- Grips one end of forty 18650 cells (18.4 x 65 mm) in a wrapped e-bike battery. One design serves both ends: 60,000 a year.
- Datum: centre of the cell grid, four columns by ten rows at 20.2 mm, and the plane of the cell ends. Positive ends wear 0.25 mm paper rings.
- Nickel plates, 0.2 mm thick with 8 mm rails along rows and columns, are welded on from outside and must press on the cells alone. Their 4 mm tabs fold over either side.
- A 4.5 x 0.8 mm copper bar runs 6.75 mm below each end row and folds over one side, 40.2 mm from centre.
- A 1 mm partition lies 102.4 mm above centre, its edge 0.25 mm inside the datum plane. A lead can pull it up with 50 N.
- A lid plate rests 110.4 mm above centre, under 100 N.
- Road shocks must not reach the welds.

The welds need cells that cannot shift, so each 18.6 mm pocket has four crush ribs. They stand 18.3 mm across at the floor, 0.1 mm under the cell. A 19.6 mm mouth leads the cells in. Lips 1.5 mm thick limit their endwise play to 0.25 mm, and within that the ribs hold them.

PC-ABS V0 is tough and flame-retardant, and moulding gives all forty pockets at once. Draft is 0.6°. Cores of 6.5 mm between the pockets leave walls of about 1.7 mm instead of thick lumps.

Channels 8.6 mm wide take the nickel rails. Their floors lie 0.3 mm below the nickel, so it bears on the cells. Side channels and notches let the tabs and copper bars out.

A 9 mm rim carries the lid plate. Its nine ribs have a 1.2 mm groove for the partition. If one rib took all 50 N at its tip, it would see 50 x 3.2 / (1.6 x 6.8² / 6) = 13 MPa, which is low for this plastic. The 1.8 mm wall behind the groove is weaker: the 9 mm of it that belong to one rib would see 50 x 4.1 / (9 x 1.8² / 6) = 42 MPa, not far below yield at about 55 MPa. But two holders share the pull, and the stiff partition spreads it: 25 N over three ribs gives 25 x 4.1 / (27 x 1.8² / 6) = 7 MPa.

CAD program (build123d, mm):

```python
"""Cell holder. z = 0 is the underside of the lips, 0.25 mm outside the plane of the cell ends. Pockets below z = 0, lips above, the rim toward +y. The nickel lies in channels between the lips, clear of their floors."""

from math import radians, tan
from build123d import *

ROWS, COLUMNS, PITCH = 10, 4, 20.2
POCKET_D, POCKET_DEPTH, HOLDER_WALL, LIP, LIP_HOLE, CHANNEL_SINK = 18.6, 7, 1.2, 1.5, 15, 0.3
MOUTH_D, MOUTH_L, RIB_CREST_D, RIB_R, RIB_L, RIB_NOSE = 19.6, 1.2, 18.3, 0.6, 4, 1.5
CORE_D, EDGE_CORE_D, EDGE_CORE_IN, HOLDER_R, DRAFT = 6.5, 3, 3.3, 4, 0.6
HOLDER_W = (COLUMNS - 1) * PITCH + POCKET_D + 2 * HOLDER_WALL
HOLDER_H = (ROWS - 1) * PITCH + POCKET_D + 2 * HOLDER_WALL
RAIL_W = 8
STRIP_PLAY = 0.6
TAB_W = 4
BUS_W = 4.5
BUS_EDGE = 9
BUS_NOTCH = 0.7
BUS_OFFSET = BUS_EDGE - BUS_W / 2
BAY_H = 11
SPREADER_T = 2
RIM_H = BAY_H - SPREADER_T
POSTS, POST_W, POST_DEPTH = 9, 1.6, 3.2
GROOVE_W = 1.2
GROOVE_UP = 1
UP = (Align.CENTER, Align.CENTER, Align.MIN)
DOWN = (Align.CENTER, Align.CENTER, Align.MAX)


def pocket():
    """The room for a cell's end, with a lead-in and four crush ribs that grip the cell."""
    slope = tan(radians(DRAFT))
    with BuildPart() as room:
        Cone(POCKET_D / 2 + POCKET_DEPTH * slope, POCKET_D / 2, POCKET_DEPTH, align=DOWN)
        with Locations((0, 0, -POCKET_DEPTH)):
            Cone(MOUTH_D / 2, POCKET_D / 2, MOUTH_L, align=UP)
        with PolarLocations(RIB_CREST_D / 2 + RIB_R, 4, 45):
            Cone(RIB_R - RIB_L * slope, RIB_R, RIB_L, align=DOWN, mode=Mode.SUBTRACT)
            with Locations((0, 0, -RIB_L)):
                Cone(RIB_R / 2, RIB_R - RIB_L * slope, RIB_NOSE, align=DOWN, mode=Mode.SUBTRACT)
    return room.part


floor, room = Plane.XY.offset(-CHANNEL_SINK), pocket()
end_rows = [(0, side * (ROWS - 1) * PITCH / 2) for side in (-1, 1)]
with BuildSketch() as cores:  # between the pockets, for even walls
    with GridLocations(PITCH, PITCH, COLUMNS - 1, ROWS - 1):
        Circle(CORE_D / 2)
    for grid in (HOLDER_W - 2 * EDGE_CORE_IN, PITCH, 2, ROWS - 1), (PITCH, HOLDER_H - 2 * EDGE_CORE_IN, COLUMNS - 1, 2):
        with GridLocations(*grid):
            Circle(EDGE_CORE_D / 2)
with BuildPart() as holder:
    with BuildSketch(floor):
        RectangleRounded(HOLDER_W, HOLDER_H, HOLDER_R)
        with Locations(end_rows), Locations((-HOLDER_W / 2, -BUS_OFFSET)):  # notches for the bus bars' tabs
            Rectangle(2 * BUS_NOTCH, BUS_W + STRIP_PLAY, mode=Mode.SUBTRACT)
        add(cores.sketch, mode=Mode.SUBTRACT)
    extrude(amount=CHANNEL_SINK - POCKET_DEPTH)
    draft([face for face in holder.faces() if face.bounding_box().size.Z > 1], floor, -DRAFT)
    with BuildSketch(floor):
        RectangleRounded(HOLDER_W, HOLDER_H, HOLDER_R)
        Rectangle(HOLDER_W, HOLDER_H / 2 + RIM_H, align=(Align.CENTER, Align.MIN))
        add(cores.sketch, mode=Mode.SUBTRACT)
        with GridLocations(PITCH, PITCH, COLUMNS, ROWS):
            Circle(LIP_HOLE / 2, mode=Mode.SUBTRACT)
        with GridLocations(0, PITCH, 1, ROWS):  # channels for rails, rungs, tabs and bus bars
            Rectangle(HOLDER_W, RAIL_W + STRIP_PLAY, mode=Mode.SUBTRACT)
        with GridLocations(PITCH, 0, COLUMNS, 1):
            Rectangle(RAIL_W + STRIP_PLAY, (ROWS - 1) * PITCH, mode=Mode.SUBTRACT)
        with GridLocations(COLUMNS * PITCH, PITCH, 2, ROWS - 1):
            Rectangle(PITCH, TAB_W + STRIP_PLAY, mode=Mode.SUBTRACT)
        with Locations(end_rows):
            Rectangle(HOLDER_W, BUS_EDGE + STRIP_PLAY / 2, align=(Align.CENTER, Align.MAX), mode=Mode.SUBTRACT)
    extrude(amount=CHANNEL_SINK + LIP, taper=DRAFT)
    with BuildSketch(floor), Locations((0, HOLDER_H / 2)):  # the rim's ribs, slotted for the partition
        with Locations((0, RIM_H)), GridLocations((HOLDER_W - 2 * HOLDER_R - POST_W) / (POSTS - 1), 0, POSTS, 1):
            Rectangle(POST_W, RIM_H + HOLDER_WALL / 2, align=(Align.CENTER, Align.MAX))
        with Locations((0, GROOVE_UP + GROOVE_W / 2)):
            Rectangle(HOLDER_W, GROOVE_W, mode=Mode.SUBTRACT)
    extrude(amount=-POST_DEPTH, taper=DRAFT)
    with GridLocations(PITCH, PITCH, COLUMNS, ROWS):
        add(room, mode=Mode.SUBTRACT)

result = holder.part
```
